An operator scans a wafer by moving a microscope with a hanging lever. The lever pivots on the moving slide, and a ball at its upper end needs a fixed point to work against. This part provides that point.

- It sits on a fixed post, 40 x 20 mm at the top, with two M4 threads 20 mm apart in x. The datum is midway between them, on the post's top.
- The ball is stainless steel, 7.96 mm across. Its axis is at x = -49, y = -40 mm.
- As the slide moves 8 mm either way in x and y, the lever tilts. The ball's centre then moves between 2.8 and 5 mm above the post's top, and it rubs where it is held.
- Play at the ball is felt as play in the view.
- The handle ends 126 mm below the pivot, the ball sits 30 mm above it. A person may lean on the handle's end with 100 N.
- The moving head's side is at x = 68 mm.
- Quantity: 120 a year.

The ball must be held sideways but stay free to tilt and to slide up and down. A plain round hole in a flat plate does both. It is 8 mm wide, which leaves 0.04 mm of play.

The plate is 8 mm thick. The ball's centre moves between 2.8 and 5 mm above its underside, so the ball always touches inside the hole.

The part is milled from C45 steel and painted, except in the hole, which is reamed to 8 H7, masked and greased: 0.05 mm of paint on its wall would leave 7.9 mm, too tight for the ball. The steel is there for the hole: aluminium would wear sooner under the rubbing ball, and the play would grow.

Leaning on the handle loads the ball with 100 × 126 / 30 = 420 N, 63.3 mm from the middle of the screws. On its two countersunk M4 screws alone, the arm would push sideways at each with at most 420 × 63.3 / 20 + 210 = 1,540 N. That is 1,540 / 8.78 = 175 MPa, which would not shear a high-tensile screw. But the screws pass through 4.5 mm holes, so friction would have to hold the arm, and a screw tightened to 6,000 N grips with only 0.15 × 6,000 = 900 N. The arm would slip on the post and bend its screws.

So two hardened 3 x 16 mm dowel pins hold the arm sideways, 8 mm deep in the post, at x = 16, y = 6 mm and x = -16, y = -6 mm. Their holes are reamed to 3 H7 through arm and post together, after painting, and the two then stay a pair. Each pin takes at most 420 × 63.3 / 34.2 + 210 = 990 N, or 990 / 7.07 = 140 MPa, which it stands. The post's designer is asked for the same two holes in the post's top, 8 mm deep.

The outline widens from the post toward the hole, and 8 mm or more of metal surrounds the hole.

CAD program (build123d, mm):

```python
"""Fulcrum arm."""

from functools import cache
from math import dist
from build123d import *

ADD, CUT = Mode.ADD, Mode.SUBTRACT
UP, DOWN, RIGHT, LEFT, BACK, FRONT = (0, 0, 1), (0, 0, -1), (1, 0, 0), (-1, 0, 0), (0, 1, 0), (0, -1, 0)
TURN = {UP: Rot(0, 0, 0), DOWN: Rot(180, 0, 0), RIGHT: Rot(0, 90, 0), LEFT: Rot(0, -90, 0), BACK: Rot(-90, 0, 0), FRONT: Rot(90, 0, 0)}
STANDING = (Align.CENTER, Align.CENTER, Align.MIN)


def pm(half, middle=0):
    return middle - half, middle + half


def grid(us, vs):
    return [(u, v) for u in us for v in vs]


def at_z(pattern, z):
    return [(x, y, z) for x, y in pattern]


def aim(points, way=UP, frames=(Location(),)):
    """Places at the points of each frame, their z axes along the way."""
    return [frame * Pos(*p) * TURN[way] for frame in frames for p in points]


CLEARANCE = {2: 2.4, 2.5: 2.9, 3: 3.4, 4: 4.5, 5: 5.5, 6: 6.6, 8: 9}
SCAN = 8
LEVER_X = -229
LEVER_Y = -65
FULCRUM_POST = (-172, -25)
SCAN_POST_HOLES = grid(pm(10), [0])
FULCRUM_PINS = [(16, 6), (-16, -6)]


def section(axis, at):
    return {"x": Plane.YZ.offset(at), "y": Plane.XZ.offset(-at), "z": Plane.XY.offset(at)}[axis]


def outline(points, plane=Plane.XY):
    """A sketch through the corners (u, v) or (u, v, radius)."""
    with BuildSketch(plane) as sketch:
        with BuildLine():
            Polyline(*[p[:2] for p in points], close=True)
        make_face()
        for r in sorted({p[2] for p in points if len(p) > 2 and p[2]}):
            fillet([v for v in sketch.vertices() if any(p[2:] == (r,) and dist(p[:2], (v.X, v.Y)) < 1e-4 for p in points)], r)
    return sketch.sketch


def push(sketch, length, axis, mode):
    extrude(sketch, length, dir={"x": RIGHT, "y": BACK, "z": UP}[axis], mode=mode)


def slab(points, start, end, axis="z", mode=ADD):
    """An outline extruded along an axis; it is drawn in (x, y), (x, z) or (y, z)."""
    push(outline(points, section(axis, start)), end - start, axis, mode)


def rods(d, length, points, way=UP, mode=ADD):
    with Locations(*aim(points, way)):
        Cylinder(d / 2, length, align=STANDING, mode=mode)


def drill(d, depth, points, way=DOWN):
    rods(d, depth, points, way, CUT)


def sunk_holes(m, depth, points, way=DOWN):
    """Holes for ISO 10642 heads."""
    drill(CLEARANCE[m], depth, points, way)
    with Locations(*aim(points, way)):
        Cone(1.12 * m, m / 2, 0.62 * m, align=STANDING, mode=CUT)


@cache
def make_fulcrum_arm():
    with BuildPart() as p:
        x, y = LEVER_X + SCAN - FULCRUM_POST[0], LEVER_Y - FULCRUM_POST[1]
        slab([(20, 10, 2), (-20, 10, 2), (x - 24, y + 10, 6), (x - 24, y - 12, 6), (20, y - 12, 6)], 0, 8)
        sunk_holes(4, 8, at_z(SCAN_POST_HOLES, 8))
        drill(3, 8, at_z(FULCRUM_PINS, 8))  # reamed 3 H7 together with the post
        drill(8, 8, [(x, y, 8)])
    return p.part


result = make_fulcrum_arm()
```
